- Holds a 32 mm cable harness on the flat outer face of a robot's lower arm, just above the shoulder.
- Datum: an M8 thread in that face. Two more lie at (121, -8) and (140, 66) mm.
- The harness passes over (34, 48), running 6° clockwise from the x direction. Its saddle clamp has two M5 screws, 54 mm apart across the harness.
- The face has a large opening. Its edge runs under the clamp, so one of the clamp's screws would land in it.
- The opening gives access to screws inside, so whatever covers it must come off with ordinary tools.
- A retaining plate for a pin lies on the same face, below y = -31.
- The arm swings at up to 105°/s. 150 a year.

Because the opening runs under the clamp, the clamp can't be screwed to the casting. A flat plate bridges the edge: 6 mm S235, laser-cut. It is held by three M8 screws, so it can be taken off to reach the screws inside.

The two clamp holes are tapped M5 in the plate. Six millimetres give enough thread, and short screws don't stick out behind. The three fixing screws form a wide triangle below and beside the opening, which keeps the plate from rocking as the arm swings.

The lower edge stops at y = -28, 3 mm short of the pin's retaining plate. The outline follows the screws and narrows beyond the third one; on the harness side it runs on over the opening to y = 134. All corners are rounded, since cables and hands pass close by.

The model, in build123d:

```python
"""Fork plate.

x and y count from the shoulder's axis: the brief's datum, the first M8 thread, is at (17, -112). The plate's back lies on the arm's face at z = 0.
"""

import math
from typing import NamedTuple
from build123d import *

DRAFT = 1.5
LEAD = 1  # lead-in chamfer of a bore
CLEARANCE = {3: 3.4, 4: 4.5, 5: 5.5, 6: 6.6, 8: 9, 10: 11, 12: 13.5, 16: 17.5, 20: 22}
FORK_FACE = 295
PLATE_T = 6  # harness plates
ARM_PLATES = {"Fork plate": (FORK_FACE, [(17, -112), (138, -120), (157, -46)]),
              "Knee plate": (268, [(430, -131), (467, -125), (415, -28), (451, -22)]),
              "Head plate": (218, [(981, -56), (981, 18)])}  # level and screws


def polar(start, length, angle):
    return start[0] + length * math.cos(math.radians(angle)), start[1] + length * math.sin(math.radians(angle))


X, Y, Z = Vector(1, 0, 0), Vector(0, 1, 0), Vector(0, 0, 1)


def seat(at, out):
    """The frame on a face: z points out of it."""
    along = Y if abs(out.X) > 0.9 else X
    return Plane(origin=at, x_dir=along - out * along.dot(out), z_dir=out).location


def path(arcs, plane):
    """The closed wire through arcs (start, middle, end), joined by straight lines; a sharp corner has no middle."""
    edges, at = [], lambda p: plane.from_local_coords(tuple(p))
    for (start, middle, end), (following, _, _) in zip(arcs, arcs[1:] + arcs[:1]):
        if middle:
            edges.append(Edge.make_three_point_arc(at(start), at(middle), at(end)))
        edges.append(Edge.make_line(at(end), at(following)))
    return Wire(edges)


def outline(corners, plane=Plane.XY):
    """A polygon of corners (x, y, radius)."""
    if sum(a[0] * b[1] - a[1] * b[0] for a, b in zip(corners, corners[1:] + corners[:1])) < 0:
        corners = corners[::-1]
    arcs, points = [], [Vector(c[0], c[1]) for c in corners]
    for k, (here, (_, _, r)) in enumerate(zip(points, corners)):
        a, b = (points[k - 1] - here).normalized(), (points[(k + 1) % len(points)] - here).normalized()
        half = math.acos(a.dot(b)) / 2
        reach = r / math.tan(half)
        arcs.append((here + a * reach, here + (a + b).normalized() * (r / math.sin(half) - r), here + b * reach) if r else (here, None, here))
    return Face(path(arcs, plane))


def oblong(x, y, length, width, r, angle=0):
    return Pos(x, y) * Rot(0, 0, angle) * outline([(-length / 2, -width / 2, r), (length / 2, -width / 2, r), (length / 2, width / 2, r), (-length / 2, width / 2, r)])


def slab(face, start, end, edge=0, draft=DRAFT):
    """The face, carried from level start to level end with draft, and rounded there."""
    up = Z * abs(end - start)
    body = Solid.extrude_taper(face, up, draft) if draft else Solid.extrude(face, up)
    if edge:
        body = body.fillet(edge, body.faces().sort_by(Axis.Z)[-1].edges())
    return Pos(0, 0, start) * (body if end > start else body.mirror(Plane.XY))


def revolved(profile, place=Location()):
    """A round body from corners (radius, z) or (radius, z, rounding)."""
    return place * Solid.revolve(outline([(*p, 0)[:3] for p in profile], Plane.XZ), 360, Axis.Z)


def rod(d, start, end, place=Location()):
    return place * Solid.make_cylinder(d / 2, abs(end - start), Plane.XY.offset(min(start, end)))


def drilled(cut):
    """The drill for a hole, a thread or a reamed hole: its diameter and the depth of its full diameter."""
    if cut.kind == "tap":
        return round(cut.d - cut.more + 0.001, 1), cut.depth + 3 * cut.more
    return (round(cut.d - (0.5 if cut.d > 13 else 0.2), 1), cut.depth + 0.5) if cut.kind == "ream" else (cut.d, cut.depth)


def tool_shape(cut):
    if cut.kind == "face" and isinstance(cut.d, tuple):
        return slab(oblong(0, 0, *cut.d[:2], 9, cut.d[2]), 0, cut.depth, draft=0)
    if cut.kind == "edge" and isinstance(cut.d, list):
        grown, low = lambda by: Face(outline(cut.d).outer_wire().offset_2d(by)), -cut.depth - 0.5
        return slab(grown(1), low, 0.5, draft=0) - slab(grown(0.5), low, 0.5, draft=45) if cut.more > 0 else slab(grown(-low), 0.5, low, draft=45)
    r = cut.d / 2
    if cut.kind == "edge":
        return revolved([(r - cut.depth - 0.5, 0.5), (r + 0.5, -cut.depth - 0.5), (r + 0.5, 0.5)])
    if cut.kind == "face":
        return revolved([(cut.more / 2, 0), (r, 0), (r, cut.depth), (cut.more / 2, cut.depth)])
    if cut.kind == "bore":
        return revolved([(0, 0.5), (r + LEAD + 0.5, 0.5), (r, -LEAD), (r, -cut.depth), (0, -cut.depth)])
    if cut.kind == "counterbore":
        return rod(cut.d, 0.5, -cut.depth)
    d, depth = drilled(cut)
    steps = [(r, -cut.depth), (d / 2, -cut.depth)] if cut.kind != "hole" else []
    return revolved([(0, 0.5), (r, 0.5), *steps, (d / 2, -depth), (0, -depth - 0.3 * d)])


def machine(cuts):
    """Takes the features off the piece that is being built."""
    for kind in ("face", "edge", "bore", "counterbore", "hole", "tap", "ream"):
        for cut in cuts:
            if cut.kind == kind:
                shape = tool_shape(cut)
                add([seat(p, cut.out) * shape for p in cut.spots], mode=Mode.SUBTRACT, clean=False)


class Plate(NamedTuple):
    """A flat piece: its outline, openings (outlines), cut holes (x, y, diameter), tapped holes (x, y, thread) and reamed ones."""
    thickness: float
    corners: list
    openings: list = []
    holes: list = []
    tapped: list = []
    reamed: list = []


CLAMP_EARS = 27
CLAMPS = {"Fork plate": [(51, -64, -6)], "Knee plate": [(387, -88, 10), (508, -67, 10)], "Head plate": [(930, -23, 3), (1050, -18, 3)], "Edge plate": [(84, -12, 0)],
          "Corner plate": [(-72, 10, -25)], "Clamp plate": [(0, 44, 0)], "Elbow bracket": [(0, 100, 90), (-96, -2, 8)], "Wrist bracket": [(-60, 14, 90)],
          "Base bracket": [(-36, 0, 90), (36, 0, 90)], "Tub plate": [(-36, 38, -18), (42, -36, 0)]}


def clamp_holes(name):
    return [(*polar((x, y), CLAMP_EARS, angle + side * 90), 5) for x, y, angle in CLAMPS[name] for side in (1, -1)]


def harness_plate(name, corners, screws, thread):
    return Plate(PLATE_T, corners, holes=[(*p, CLEARANCE[thread]) for p in screws], tapped=clamp_holes(name))


FORK_PLATE = harness_plate("Fork plate", [(-4, -140, 4), (84, -140, 3), (84, -134, 2), (154, -134, 6), (172, -30, 6), (104, -10, 10), (104, 22, 12), (4, 22, 8)], ARM_PLATES["Fork plate"][1], 8)
plate = FORK_PLATE
cuts = ()

with BuildPart() as piece:
    with BuildSketch():
        add(outline(plate.corners))
        for opening in plate.openings:
            add(outline(opening), mode=Mode.SUBTRACT)
        for x, y, d in plate.holes + plate.tapped + plate.reamed:
            with Locations((x, y)):
                Circle(d / 2, mode=Mode.SUBTRACT)
    extrude(amount=plate.thickness)
    machine(cuts)

result = piece.part
```
